Anyone must be able to stop a robotic mower with a slap of the hand, wherever it lands on the button; 20,000 are needed a year, for outdoor use. Heights count from the floor of a pocket, 42 x 78 mm with its rim at 9.5: two guide holes, 8.1 mm across and 44 apart along the pocket, run from -2.2 to 5 and widen upward so that the button can rock lengthwise, two springs 17 mm across and 17 long stand round them on seats at 0.8, and each guide has a rubber boot with a neck of 7.4 mm. The switch's plunger, in the middle, reaches 17.8, opens the circuit after 1.2 mm and can go down no more than 5 mm, and the button's travel is 5 mm.

The whole top is the target: 40 x 76 mm, in red ASA, 10.5 mm above the pocket's rim and still 5.5 above it when pressed. About 1 mm of play all round lets it rock without rubbing.

Its underside lies at 17.8, where it meets both springs. The lower edge stands 5 mm above the floor and lands there at the end of the travel. The plunger's travel is 5 mm too, so under a flat underside a hard blow would also go into the switch. A recess over the plunger, 12 mm across and 0.5 deep, therefore lets the button go down 0.5 before it meets the plunger, which then moves 5 - 0.5 = 4.5 and has 0.5 left when the edge lands. The switch opens once the middle has moved 0.5 + 1.2 = 1.7. Whether a hard blow bends the top by more than 0.5, and so still reaches the switch, must be tested.

Two stems, 7.6 mm across at the foot and 8.1 where they fill the boots' necks, end at -15, level with the longer guides that they need. A screw and a 12 mm washer in each, fitted from below, hold the button against its springs.

A slap on one end, 38 mm from the middle, tips the button about the outer edge of the far stem's washer, 22 + 6 = 28 mm from the middle. When that end has gone down 5 mm, the middle has moved 5 x 28/66 = 2.1, more than the 1.7 that opens the switch. A slap on a long edge, 20 mm from the middle, would jam the stems in guides that end at -2.2: only 7.2 mm long, these bind once friction passes 7.2/(2 x 20) = 0.18, and dry plastic on plastic has 0.3 to 0.4. By then the button would have rocked 4 degrees on the edges of 10 mm washers, which lowers the middle by only 0.4, and the switch would stay closed. The stems are therefore made for guides 20 mm long, which stay free up to a friction of 20/(2 x 20) = 0.5. The designer of the console, whose pocket this is, is asked to run the guides 12.8 mm further down, to -15. Their holes must be 8.1 mm across at the foot and 8.5 at the top, and 10 mm long lengthwise over their whole depth, so that the button still rocks that way. The button doesn't fit the shorter guides. Whether a slap on a long edge still jams the stems must be tested.

The model, in CadQuery:

```python
"""Stop button, where it sits in the mower: the pocket's floor is at z = 251, its middle at x = 55, y = 0, and its length runs along y."""

import math
import cadquery as cq


def lean(height, draft=1):
    return abs(height) * math.tan(math.radians(draft))


PILOT = 3.4
STOP_X, STOP_L, STOP_W, STOP_TOP, STOP_FLOOR, STOP_TRAVEL = 55, 40, 76, 271, 251, 5
STOP_R = 11
STOP_GUIDE_Z = STOP_FLOOR - 15  # for guides 20 long, in which a slap on a long edge doesn't jam the stems
STOP_STEM_D = 7.6
STOP_STEM_Y = 22
STOP_UNDER = STOP_TOP - 2.2
STOP_SPARE = 0.5  # what is left of the plunger's travel when the button lands


def lofted(sections):
    """A ruled body through the button's outline at sections (z, inset)."""
    outlines = [
        cq.Sketch()
        .rect(STOP_L - 2 * inset, STOP_W - 2 * inset)
        .vertices()
        .fillet(STOP_R - inset)
        .reset()
        .moved(cq.Location((STOP_X, 0, z)))
        for z, inset in sections
    ]
    return cq.Workplane("XY").placeSketch(*outlines).loft(ruled=True)


def turned(profile):
    """A profile (r, z) revolved about z."""
    return cq.Workplane("XZ").polyline(profile).close().revolve(360, (0, 0), (0, 1))


def post(d, z0, z1, draft=0.5):
    """A round post, d across at z0, that grows toward z1 by the draft."""
    return turned([(0, z0), (d / 2, z0), (d / 2 + math.copysign(lean(z1 - z0, draft), draft), z1), (0, z1)])


def pilot(z0, z1, d=PILOT):
    """A cored pilot hole for a thread-forming screw, with a lead-in at its mouth z0."""
    return turned([
        (0, z0 - 1),
        (d / 2 + 0.5, z0 - 1),
        (d / 2 + 0.4, z0),
        (d / 2 + 0.05, z0 + 0.6),
        (d / 2 + 0.05 - lean(z1 - z0, 0.5), z1),
        (0, z1),
    ])


STOP_STEMS = [(STOP_X, STOP_STEM_Y), (STOP_X, -STOP_STEM_Y)]

low, t = STOP_FLOOR + STOP_TRAVEL, STOP_TOP - STOP_UNDER
button = lofted([(low, 0), (STOP_TOP - 5, 0.3), (STOP_TOP - 3.5, 1.6), (STOP_TOP - 1, 2), (STOP_TOP, 3.5)])
button = button.cut(lofted([(low - 1, t), (STOP_TOP - 6, t + 0.3), (STOP_TOP - t, t + 2.2)]))

stem = post(STOP_STEM_D, STOP_GUIDE_Z, STOP_TOP - 1, 0.5)
stem_hole = pilot(STOP_GUIDE_Z, STOP_TOP - t - 1)
for x, y in STOP_STEMS:
    button = button.union(stem.translate((x, y, 0))).cut(stem_hole.translate((x, y, 0)))

# recess over the switch's plunger
button = button.cut(post(12, STOP_UNDER - 1, STOP_UNDER + STOP_SPARE, -2).translate((STOP_X, 0, 0)))

result = button
```
